Please design the tray under a small camera drone. Measure from the floor, 0.5 mm aft of midway between the rotors, nose toward −y.

The tray continues the body's 32 mm wide trunk from y −45 to 3.4. It meets the body at z 15.3, or 18.5 ahead of y −37, and a lid closes it from above. A battery pack 28 mm wide slides in over the tray's rear wall, its underside at z 15.1. The body takes 1.4 mm screws from below at (±11.6, −38.6) and, in a pocket that ends at z 9.7, at (0, 7.4); the lid takes them at (±12.4, −0.4), in bosses that reach down to z 8.9.

A camera tilts between tray and lid on 3.6 mm trunnions. Their axis runs along x at y −54.2, z 18.5, with bearing room from x 10.2 to 13.7 on each side. A key on each trunnion, 1.5 mm thick, runs out to x 11.2 and reaches 3.8 mm from the axis. It points down when the view is level, its rear face in line with the axis, and must stop there; from there the camera tilts 90° down.

Inside lie a board (underside z 9.6, screws at (±10.8, −22.4), 1.3 W of heat) and a 6.5 mm square camera looking down at (0, −29) through a lens 5.6 mm across and 2.1 mm long. We need 300,000 a year.

The tray has to carry one camera, hold half the bearing of another and let a warm board breathe. ABS, moulded with 0.9 mm walls, does this in one piece.

The bearing is split on the tilt axis. Each cheek, 2.8 mm thick, has the lower half of a 3.7 mm eye, so the camera is laid in from above and the mould needs no side core there. A pocket beside each eye gives the key a quarter turn, and its front wall is the level stop.

Bosses carry the board at z 9.6. Slots 1.6 mm wide in the floor let its heat out. Two ribs keep the down camera square, and a cone 1.3 mm high surrounds its lens, which ends 0.1 mm behind the rim.

The screw heads sit in 2.9 mm wells, the front pair deep inside, close under the lid. A tab reaches aft under the body for the last screw.

The model, in CadQuery:

```python
"""Belly cover."""

import math
import cadquery as cq

WALL = 0.9
RIB = 1
DRAFT = 1
RIB_DRAFT = 0.6
PLAY = 0.1
SCREW_SHORT = 4
PILOT_D, CLEAR_D, WELL_D = 1.1, 1.6, 2.9
BOSS_D = 3
WELL_BOSS_D = 4.7
WAIST_SEAM = 30.2
WAIST_X = 16.3
WAIST_DRAFT = 1.2
FLOOR_Z = 7.5
CHEST_Y, CHEST_LEAN = -45.1, 17  # the front of the belly, at the tilt axis' height
TILT_Y = -54.2
TILT_Z = 18.5
BELLY_Z, BELLY_REAR_Y, BELLY_SEAM_Z, BELLY_STEP, BELLY_BILGE = 5.4, 3.4, 15.3, (-36.9, -35.8), (1.6, 1.6)
POD_DECK_Z = 14.1
FORK_X, FORK_R, FORK_RING_D, FORK_RING_X = (10.2, 13), 6, 9, 13.7
BELLY_FRONT_SCREW, BELLY_REAR_SCREW, BELLY_REAR_SEAT_Z, TAB_Y, TAB_W, TAB_TOP = (11.6, -38.6), (12.4, -0.4), 8, 7.4, 4.8, 9.7
BELLY_SLOTS_Y, BELLY_SLOT_X, BELLY_SLOT, BILGE_VENTS_Y, BILGE_VENT_L = (-10.4, -18.2, -26, -33.4), 11.2, (1.3, 4.6), (-12.4, -24.6), 6.4
BELLY_GRILLE_Y, BELLY_GRILLE_SLOTS, BELLY_GRILLE_PITCH, BELLY_GRILLE_SLOT = [(-22, -1.2), (-38.4, -35)], 6, 2.6, 1.6
DOWN_EYE_Y, DOWN_EYE_D, DOWN_EYE_H, DOWN_CAMERA, DOWN_LENS_D = -29, 9, 1.3, (6.5, 2.4), 5.6
CAMERA_W = 19.4
CAMERA_RIB_H = 1.6
TRUNNION_D = 3.6
STOP_KEY_R, STOP_KEY_T, STOP_KEY_X = 3.8, 1.5, 11.2
PACK_W = 28
BOARD_T = 0.8
VIDEO_Z = 9.6
VIDEO_Y = (-35.4, -3.2)
VIDEO_SCREW = (10.8, -22.4)
VIDEO_WAIST_X = (8.8, 12)


def tan(degrees):
    return math.tan(math.radians(degrees))


def slab(x0, x1, y0, y1, z0, z1, draft=0.0):
    """A block that has its size at z0, and leans in by draft toward z1."""
    dx, dy, high = x1 - x0, y1 - y0, abs(z1 - z0)
    lean = high * tan(draft)
    base = cq.Plane(((x0 + x1) / 2, (y0 + y1) / 2, z0), (1, 0, 0), (0, z0 - z1, 0))
    return cq.Workplane(base).wedge(dx, high, dy, lean, lean, dx - lean, dy - lean, centered=(True, False, True))


def rod(at, d, z0, z1, draft=0.0):
    """An upright round of diameter d at z0, which leans in by draft toward z1."""
    high, start, way = abs(z1 - z0), cq.Vector(at[0], at[1], z0), cq.Vector(0, 0, z1 - z0)
    if draft:
        return cq.Workplane(obj=cq.Solid.makeCone(d / 2, d / 2 - high * tan(draft), high, start, way))
    return cq.Workplane(obj=cq.Solid.makeCylinder(d / 2, high, start, way))


def axle(y, z, d, x0, x1):
    return cq.Workplane("YZ", origin=(x0, y, z)).circle(d / 2).extrude(x1 - x0)


def both(half):
    return half.mirror("YZ", union=True)


def pilot(at, z0, z1):
    """The hole of a tapping screw that enters at z0, with its lead-in."""
    way = math.copysign(1, z1 - z0)
    return rod(at, PILOT_D, z0, z1).union(rod(at, PILOT_D + 0.4, z0, z0 + way * 0.3, 45))


def well(at, mouth_z, seat_z, out_z):
    """A counterbore from mouth_z to the seat of the screw's head, and the clearance hole on to out_z."""
    return rod(at, WELL_D, seat_z, mouth_z, -RIB_DRAFT).union(rod(at, CLEAR_D, seat_z, out_z))


def belly_skin(inset):
    """All that the belly cover's outside encloses, or the room that lies inset within it."""
    top = TILT_Z + 5  # well above the cover
    knee = BELLY_Z + BELLY_BILGE[1]

    def side(z):
        return WAIST_X - (WAIST_SEAM - z) * tan(WAIST_DRAFT)

    def chest(z):
        return CHEST_Y + (TILT_Z - z) * tan(CHEST_LEAN)

    def rear(z):
        return BELLY_REAR_Y + (z - BELLY_SEAM_Z) * tan(1.5)

    half = [(side(knee) - BELLY_BILGE[0], BELLY_Z), (side(knee), knee), (side(top), top)]
    section = cq.Workplane("XZ").polyline(half + [(-x, z) for x, z in reversed(half)]).close()

    hip = (knee - BELLY_SEAM_Z * tan(1.5)) / (1 - tan(1.5))  # where the rear wall meets its bilge
    profile = (
        cq.Workplane("YZ")
        .polyline([(chest(0), 0), (BELLY_REAR_Y - knee, 0), (rear(hip), hip), (rear(top), top), (chest(top), top)])
        .close()
    )
    if inset:
        section, profile = section.offset2D(-inset), profile.offset2D(-inset)
    trunk = section.extrude(60, both=True).edges("|Y").fillet(1.4 - inset)
    return trunk.intersect(profile.extrude(30, both=True))


# What the belly cover takes of the trunk.
belly_space = (
    cq.Workplane("YZ")
    .polyline([(-70, 0), (10, 0), (10, BELLY_SEAM_Z), (BELLY_STEP[1], BELLY_SEAM_Z), (BELLY_STEP[0], TILT_Z), (-70, TILT_Z)])
    .close()
    .extrude(30, both=True)
)

# Where the pack passes over the rear wall.
pack_gap = slab(-PACK_W / 2 - 0.4, PACK_W / 2 + 0.4, 0, BELLY_REAR_Y + 1, POD_DECK_Z + WALL - PLAY, TILT_Z)

# One cheek of the camera's fork, below the tilt axis.
root_y = CHEST_Y + 3
ring = axle(TILT_Y, TILT_Z, FORK_RING_D, FORK_X[1] - 0.5, FORK_RING_X).intersect(
    slab(0, FORK_RING_X, -70, 0, TILT_Z, TILT_Z - 10, DRAFT)
)
cheek = (
    axle(TILT_Y, TILT_Z, 2 * FORK_R, 5, 20)
    .union(slab(5, 20, TILT_Y, root_y, TILT_Z - FORK_R, TILT_Z + FORK_R))
    .intersect(slab(*FORK_X, -70, root_y, TILT_Z, TILT_Z - 10, DRAFT))
    .union(ring)
    .cut(axle(TILT_Y, TILT_Z, TRUNNION_D + PLAY, CAMERA_W / 2, FORK_RING_X + 0.5))
)

# The quadrant that the trunnion's key sweeps: level against its front wall, straight down against the upper cheek.
reach = STOP_KEY_R + 0.4
stop_pocket = slab(CAMERA_W / 2, STOP_KEY_X + 0.3, TILT_Y - STOP_KEY_T, TILT_Y + reach, TILT_Z - reach, TILT_Z + 0.1, -RIB_DRAFT)

floor = BELLY_Z + WALL
inside = (
    rod(BELLY_FRONT_SCREW, WELL_BOSS_D, TILT_Z, 4, -RIB_DRAFT)
    .union(rod(BELLY_REAR_SCREW, WELL_BOSS_D, BELLY_REAR_SEAT_Z + WALL, 4, -RIB_DRAFT))
    .union(rod(VIDEO_SCREW, BOSS_D, VIDEO_Z, 4, -RIB_DRAFT))
)
x = VIDEO_WAIST_X[0]
for y in (VIDEO_Y[0] + 1, VIDEO_Y[1] - 4):
    inside = inside.union(slab(x - RIB, x, y, y + 1.2, VIDEO_Z, 4, -RIB_DRAFT))
for y in BILGE_VENTS_Y:
    inside = inside.union(slab(14 - WALL, 17, y - BILGE_VENT_L / 2 - WALL, y + BILGE_VENT_L / 2 + WALL, BELLY_Z + 1.5 + WALL, 4))
x = DOWN_CAMERA[0] / 2 + PLAY / 2  # two ribs clock the down camera
inside = inside.union(slab(x, x + RIB, DOWN_EYE_Y - x, DOWN_EYE_Y + x, floor + CAMERA_RIB_H, 4))
inside = both(inside).intersect(belly_skin(WALL / 2))

cover = (
    belly_skin(0)
    .intersect(belly_space)
    .union(both(cheek))
    .union(rod((0, DOWN_EYE_Y), DOWN_EYE_D, BELLY_Z + 0.1, BELLY_Z - DOWN_EYE_H, 30))
    .cut(belly_skin(WALL))
    .cut(pack_gap)
    .union(inside)
    .cut(both(stop_pocket))
)

r = TAB_W / 2  # the tab that is screwed to the body
tab = (
    cq.Workplane("XY", origin=(0, 0, FLOOR_Z))
    .moveTo(-r, BELLY_REAR_Y - 0.6)
    .lineTo(r, BELLY_REAR_Y - 0.6)
    .lineTo(r, TAB_Y)
    .threePointArc((0, TAB_Y + r), (-r, TAB_Y))
    .close()
    .extrude(TAB_TOP - FLOOR_Z)
)
cover = cover.union(tab)

for y in BILGE_VENTS_Y:
    cover = cover.cut(both(slab(14, 17, y - BILGE_VENT_L / 2, y + BILGE_VENT_L / 2, BELLY_Z + 1.5, BELLY_Z - 1, -DRAFT)))

slots = (
    cq.Workplane("XY", origin=(0, 0, BELLY_Z))
    .pushPoints([(side * BELLY_SLOT_X, y) for y in BELLY_SLOTS_Y for side in (1, -1)])
    .rect(*BELLY_SLOT)
    .extrude(WALL)
)
cover = cover.cut(slots)
for y0, y1 in BELLY_GRILLE_Y:
    grille = (
        cq.Workplane("XY", origin=(0, (y0 + y1) / 2, BELLY_Z))
        .rarray(BELLY_GRILLE_PITCH, 1, BELLY_GRILLE_SLOTS, 1)
        .slot2D(y1 - y0, BELLY_GRILLE_SLOT, 90)
        .extrude(WALL)
    )
    cover = cover.cut(grille)

cover = (
    cover.cut(rod((0, DOWN_EYE_Y), DOWN_LENS_D + 2 * PLAY, BELLY_Z - DOWN_EYE_H, floor))
    .cut(both(well(BELLY_FRONT_SCREW, BELLY_Z - 0.1, TILT_Z - WALL, TILT_Z)))
    .cut(both(well(BELLY_REAR_SCREW, BELLY_Z - 0.1, BELLY_REAR_SEAT_Z, BELLY_REAR_SEAT_Z + WALL)))
    .cut(well((0, TAB_Y), FLOOR_Z, TAB_TOP - WALL, TAB_TOP))
    .cut(both(pilot(VIDEO_SCREW, VIDEO_Z, VIDEO_Z + BOARD_T - SCREW_SHORT - 0.5)))
)

result = cover
```
